Crews change a drone's battery through a rear door, without tools, and this carrier goes in and out with it. The pack measures 136 x 45 x 24 mm and weighs 290 g with its plug; two 16 mm straps tie it down, and a 5 mm foam pad, squeezed to 3.4 mm, fills the gap between it and the carrier's front wall. The track is 53 mm wide. From its floor (z = 0) and its two catch faces (y = 0, forward positive), it ends at a wall at y = 177.5. Only two rails, outside x = ±22.2, make up that floor; the cross bars between them lie 1.6 mm lower, which leaves room for the 1 mm straps under the carrier. Lips over the carrier's edges leave 1.5 mm of height and reach in to x = ±24.7, at y = 48 and 162. The catch posts are 9 mm high and their tips stand at x = ±26.5. Electronics begin at z = 29.7, and fingers reach in from behind the catches. A hard set-down pulls the pack rearward with 9 N. Releasing it should take less than 10 N a side; 3,000 a year.

The carrier needs a thin floor and springs that last, in one piece. Moulded PA6-GF30 does both.

- **Floor.** It is 1.2 mm thick and 52.5 mm wide, so it passes under the lips. Large windows save weight, and four slots take the straps round the pack. Low walls in front and behind stop the pack from sliding.
- **Latches.** Two arms, 3.2 mm thick, run 72 mm back from the rear wall, the last 66 mm clear of the floor. Square barbs overlap the catch posts by 1.2 mm, so a pull on the pack can't free them. Sloped fronts let them snap in.
- **Release.** Upright grips near the arms' ends give the fingers leverage, and I estimate 5 to 8 N a side, still to be tested. Spurs on the arms meet after 6.5 mm, which keeps the nominal strain at the roots below 1%. The roots are rounded to 1 mm at the rear wall. So is the inside corner 6 mm further back, where the floor ends beside each arm and the arm begins to bend; left sharp, it could double the strain there.
- **Underside.** It is chamfered by 0.6 mm all round, to ride clear of any fillets in the track's corners.

The model, in build123d:

```python
"""Battery sled, in the drone's coordinates: the tray's track has its floor at z = 72.8 and its catch faces at y = -90.3."""

import math
from functools import cache
from build123d import *

DRAFT = 0.6  # degrees, on moulded walls, ribs and bosses
RIB = 0.9
ROOT_R = 0.6  # in the inside corners of mouldings, half their wall
BATTERY_SIZE = (45, 136, 24)
BATTERY_Y = 14
FOAM_FITTED = 3.4
BATTERY_ENDS = (BATTERY_Y - BATTERY_SIZE[1] / 2, BATTERY_Y + BATTERY_SIZE[1] / 2)
STRAP_Y = (BATTERY_Y - 36, BATTERY_Y + 36)
STRAP_W = 16
STRAP_X = 20
SLED_Z = (72.8, 74)
TRAY_HALF = 26.5
SLED_HALF, SLED_LIP, SLED_TOP, GRIP_TOP = TRAY_HALF - 0.25, 1.4, 82, 89
LATCH_T, LATCH_ROOT, LATCH_Y, LATCH_END, LATCH_SQUEEZE, BARB = 3.2, -62, -90, -128, 6.5, 1.2  # an estimated 5 to 8 N a side frees it
LATCH_R = 1  # at the roots of its arms


def lean(length, draft=DRAFT):
    return abs(length) * math.tan(math.radians(draft))


def rib(a, b, root, tip, t=RIB, draft=DRAFT):
    """An upright rib from a to b, t thick at its tip."""
    run, grow = Vector(b) - Vector(a), 2 * lean(tip - root, draft)
    plane = Plane((Vector(a) + Vector(b)) / 2 + Vector(0, 0, root), x_dir=run, z_dir=(0, 0, tip - root))
    return Solid.extrude_taper(Face.make_rect(run.length + grow, t + grow, plane), (0, 0, tip - root), draft)


def rooted(floor, parts):
    """Walls, ribs and bosses that stand on a flat face, with a fillet round their roots as far as the face reaches."""
    plane, way = Plane(floor), floor.normal_at()
    whole = Solid.extrude(Face.make_rect(600, 600, plane), way * -0.5).fuse(*parts)
    roots = [edge for face in whole.faces().filter_by(plane) if abs(plane.to_local_coords(face.center()).Z) < 0.001 for edge in face.edges() if edge.length < 590]
    return [*parts, whole.fillet(ROOT_R, roots) & Solid.extrude(floor.translate(way * -0.5), way * 60)]


@cache
def make_battery_sled():
    """Carries the strapped battery in through the door. Squeezing its two arms frees their square barbs; the arms' spurs then meet."""
    low, high = SLED_Z
    rear, front = BATTERY_ENDS[0] - SLED_LIP / 2 - 0.1, BATTERY_ENDS[1] + FOAM_FITTED + SLED_LIP / 2 + 0.1
    x, inner, barb = SLED_HALF - 0.05, SLED_HALF - 0.05 - LATCH_T, TRAY_HALF + BARB
    edge, lip = low + ROOT_R, SLED_LIP / 2 + 0.1
    arm = [(inner, rear - lip), (inner, LATCH_END + 2), (LATCH_SQUEEZE, LATCH_END + 2), (LATCH_SQUEEZE, LATCH_END), (x + 1.4, LATCH_END), (x + 1.4, LATCH_END + 1.5), (x, LATCH_END + 4),
           (x, LATCH_Y), (barb, LATCH_Y), (barb, LATCH_Y + 1), (x, LATCH_Y + 6), (x, rear + lip)]
    bar = STRAP_W / 2 + 3
    windows = [(rear + 4, STRAP_Y[0] - bar), (STRAP_Y[0] + bar, STRAP_Y[1] - bar), (STRAP_Y[1] + bar, front - 5)]
    # Both arms and the rear lip are one outline, rounded at the arms' roots and at their spurs
    with BuildSketch(Plane.XY.offset(edge)) as frame:
        Polygon(*arm, *((-u, v) for u, v in arm[::-1]), align=None)
        fillet([corner for corner in frame.vertices() if abs(abs(corner.X) - inner) < 0.01], LATCH_R)
    with BuildPart() as sled:
        with BuildSketch(Plane.XY.offset(edge)) as floor:
            end = LATCH_ROOT - 2 * LATCH_R
            with Locations((0, (end + front + lip) / 2)):
                Rectangle(2 * SLED_HALF, front + lip - end)
            chamfer(floor.vertices().group_by(Axis.Y)[-1], 3)
            # Between the arms it ends at their roots, with rounded inside corners; the tongues left under the arms lie just inside their drafted faces
            with Locations((0, LATCH_ROOT)):
                Rectangle(2 * (inner + 0.02), 4 * LATCH_R, align=(Align.CENTER, Align.MAX), mode=Mode.SUBTRACT)
            fillet(floor.vertices().group_by(Axis.Y)[1], LATCH_R)
        extrude(amount=high - edge)
        parts = [Solid.extrude_taper(frame.sketch.face(), (0, 0, SLED_TOP - edge), DRAFT), rib((4 - SLED_HALF, front), (SLED_HALF - 4, front), edge, SLED_TOP, SLED_LIP)]
        add(rooted(floor.sketch.face().translate((0, 0, high - edge)), parts))
        # Its underside is chamfered all round, to clear the fillets of the tray
        add([Solid.extrude_taper(outline.sketch.face(), (0, 0, ROOT_R), 45).mirror(Plane.XY.offset(edge)) for outline in (floor, frame)])
        add([rib((s * (x - 1.1), LATCH_END + 0.5), (s * (x - 1.1), LATCH_END + 14), SLED_TOP, GRIP_TOP, 1.6) for s in (1, -1)])
        with BuildSketch(Plane.XY.offset(low)):
            for y0, y1 in windows:
                with Locations((0, (y0 + y1) / 2)):
                    RectangleRounded(36, y1 - y0, 5)
            with Locations(*((s * (STRAP_X + 1.7), y) for s in (1, -1) for y in STRAP_Y)):
                RectangleRounded(3.4, STRAP_W + 2, 0.8)
        extrude(amount=high - low, mode=Mode.SUBTRACT)
    return sled.part


result = make_battery_sled()
```
